- Keeps nine coils off the rear half of a stator stack and holds the winding's three terminals.
- Datum: the stack's rear face; angles counter-clockwise from the shaft end.
- Stack: 6 mm high, bore 23 mm, teeth 2 mm wide at 27° and every 40°. Slots start 12.1 mm from the centre and end at 17.7 mm beside a tooth and 18.1 mm in the slot's middle, with 2.2 mm mouths. Another insulator enters 2.75 mm from the front.
- Coils: needle wound, 1.9 mm deep.
- Terminals: 1 mm pins, knurled where they are gripped, at R18.2, at 107, 147 and 187°, pressed in 2 mm deep to a face 2.6 mm behind the stack, then soldered nearby.
- End shield: its opening is 37 mm wide at 0.6 mm behind the stack. It is clocked by a 1.6 mm wide notch, from R16.6 outward, at 347°; 6 mm notches clear the terminals.
- Make 500,000 a year.

One PA6 moulding does three jobs here: insulating, holding the terminals and clocking the shield. PA6 flows into thin walls and is tough enough for pressed pins, but the soldering must be quick.

A cap 0.6 mm thick and 36.6 mm across lies on the stack and passes inside the shield's opening. Liners 0.65 mm thick go 2.75 mm into the slots with 0.04 mm play. With the opposite insulator they leave 0.5 mm in the middle, so the two never meet before they seat.

Two cheeks on each tooth keep the turns in place. They reach 2.6 mm from the stack, 0.1 mm beyond the coil's crown.

Three 2.3 mm square bosses have sockets of 0.99 mm, 0.01 mm under the pins, and 2 mm deep. A post 1.5 mm wide, chamfered at its end, enters the shield's notch with 0.05 mm a side. Half a degree of draft lets the outer walls leave the mould. The liners' insides are 3.35 mm deep with the cap, and straight ones would grip the mould's cores as the PA6 shrinks. So they open toward the liners' tips by half a degree as well, which leaves 0.6 mm of wall there. Opened toward the cap, they would undercut the cheeks, which stand flush with them.

CAD program (CadQuery, mm):

```python
"""Rear insulator. Turned over, with a socket for each phase pin and the post that keys the end shield."""

from math import cos, radians, sin, tan
import cadquery as cq

PATTERN_TURN = -3  # the motor's mounting threads, against the hood over its connector
HOOD_AT = 270
LEAD_IN = 0.3
MOUNT_ANGLES = [HOOD_AT + PATTERN_TURN + a for a in (-60, 0, 60, 180)]
SLOTS = 9
PITCH = 360 / SLOTS
FIRST_TOOTH = (MOUNT_ANGLES[0] + PITCH / 2) % PITCH  # three of the threads lie over the gaps between coils
TOOTH_ANGLES = [FIRST_TOOTH + k * PITCH for k in range(SLOTS)]
SLOT_ANGLES = [a + PITCH / 2 for a in TOOTH_ANGLES]
STATOR_BORE = 23
TOOTH_W, SHOE_X, YOKE_X, SLOT_BACK, SLOT_MOUTH, SLOT_R = 2, 12.1, 17.7, 18.1, 2.2, 0.3
LINER_T, LINER_PLAY, LINER_DEPTH, LINER_DRAFT = 0.65, 0.04, 2.75, 0.5
REAR_CAP_D = 36.6
INSULATOR_BORE = 23.4
CAP_T = 0.6
CHEEK_T, CHEEK_H, INNER_CHEEK_W, OUTER_CHEEK_W = 0.7, 2.6, 6, 6.6
WOUND = LINER_PLAY + LINER_T  # from the steel to the copper
PIN_R, PIN_ANGLES = 18.2, TOOTH_ANGLES[2:5]  # on the yoke behind the outer cheeks, out of the needle's way
PIN_D = 1
PIN_GRIP = 0.01
PIN_SEAT = CHEEK_H - CAP_T
PIN_BOSS = 2.3
POST_AT, POST_R, POST = TOOTH_ANGLES[8], 18.1, (1.8, 1.5)  # keys the end shield to the stator


def polar(r, angle):
    return r * cos(radians(angle)), r * sin(radians(angle))


def ring_of(r, angles):
    """Places on a circle, each with its x pointing outward."""
    return [cq.Location((*polar(r, a), 0), (0, 0, a)) for a in angles]


def pads(places, length, width, z0=0):
    """Pads from z0 below the stack's end to the cheeks' height, narrowing as they go."""
    return (
        cq.Workplane("XY", origin=(0, 0, z0))
        .pushPoints(places)
        .rect(length, width)
        .extrude(CHEEK_H - z0, taper=LINER_DRAFT)
        .mirror("XY")
    )


def slot_outline(inset=0, mouth=SLOT_MOUTH, inner=None, radius=SLOT_R):
    """A slot about the x axis, so far inside the steel; with inner, its mouth runs on to that radius."""
    shoe, flank, yoke, back = SHOE_X + inset, TOOTH_W / 2 + inset, YOKE_X - inset, SLOT_BACK - inset
    c, s = polar(1, PITCH / 2)
    side = [
        (x * c + y * s, y * c - x * s)
        for x, y in (
            (shoe, (shoe * s - mouth / 2) / c),
            (shoe, flank),
            (yoke, flank),
            (yoke, (back - yoke * c) / s),
        )
    ]
    if inner:
        side = [(inner, -mouth / 2)] + side
    points = side + [(x, -y) for x, y in reversed(side)]
    wire = cq.Wire.makePolygon([cq.Vector(x, y, 0) for x, y in points], close=True)
    # the mouth keeps its corners sharp
    corners = [v for v in wire.Vertices() if abs(v.Y) > mouth / 2 + 0.1]
    return wire.fillet2D(radius, corners)


# The liner is drawn at its tip and widens toward the cap
tip_inset = LINER_DEPTH * tan(radians(LINER_DRAFT))
tip_mouth = SLOT_MOUTH + 2 * tip_inset * tan(radians(PITCH / 4))
liner = (
    cq.Workplane("XY")
    .newObject([slot_outline(LINER_PLAY + tip_inset, tip_mouth, radius=SLOT_R - tip_inset)])
    .toPending()
    .extrude(LINER_DEPTH, taper=-LINER_DRAFT)
    .faces("<Z")
    .edges()
    .chamfer(LINER_T / 4)
    .translate((0, 0, -LINER_DEPTH))
    .mirror("XY")
)

# flush with the cheeks at the cap, and opening toward the liner's tip
room = (
    cq.Workplane("XY")
    .newObject([slot_outline(WOUND, SLOT_MOUTH + 2 * LEAD_IN, STATOR_BORE / 2 - 1)])
    .toPending()
    .extrude(CAP_T + LINER_DEPTH, taper=-LINER_DRAFT)
    .translate((0, 0, -CAP_T))
)

# A cap on the stack's end, with a liner in each slot and two cheeks on each tooth
insulator = (
    cq.Workplane("XY", origin=(0, 0, -CAP_T))
    .circle(REAR_CAP_D / 2)
    .circle(INSULATOR_BORE / 2)
    .extrude(CAP_T)
)
for angle in SLOT_ANGLES:
    insulator = insulator.union(liner.rotate((0, 0, 0), (0, 0, 1), angle))
    insulator = insulator.cut(room.rotate((0, 0, 0), (0, 0, 1), angle))
for x, width in (
    (SHOE_X + WOUND - CHEEK_T / 2, INNER_CHEEK_W),
    (YOKE_X - WOUND + CHEEK_T / 2, OUTER_CHEEK_W),
):
    insulator = insulator.union(pads(ring_of(x, TOOTH_ANGLES), CHEEK_T, width, CAP_T))

post = (
    pads([(0, 0)], *POST)
    .faces("<Z")
    .edges("|X")
    .chamfer(LEAD_IN)
    .translate((POST_R, 0, 0))
    .rotate((0, 0, 0), (0, 0, 1), POST_AT)
)
pin_seats = (
    cq.Workplane("XY", origin=(0, 0, -CHEEK_H))
    .pushPoints(ring_of(PIN_R, PIN_ANGLES))
    .circle((PIN_D - PIN_GRIP) / 2)
    .extrude(PIN_SEAT)
)

result = (
    insulator
    .union(pads(ring_of(PIN_R, PIN_ANGLES), PIN_BOSS, PIN_BOSS))
    .union(post)
    .cut(pin_seats)
)
```
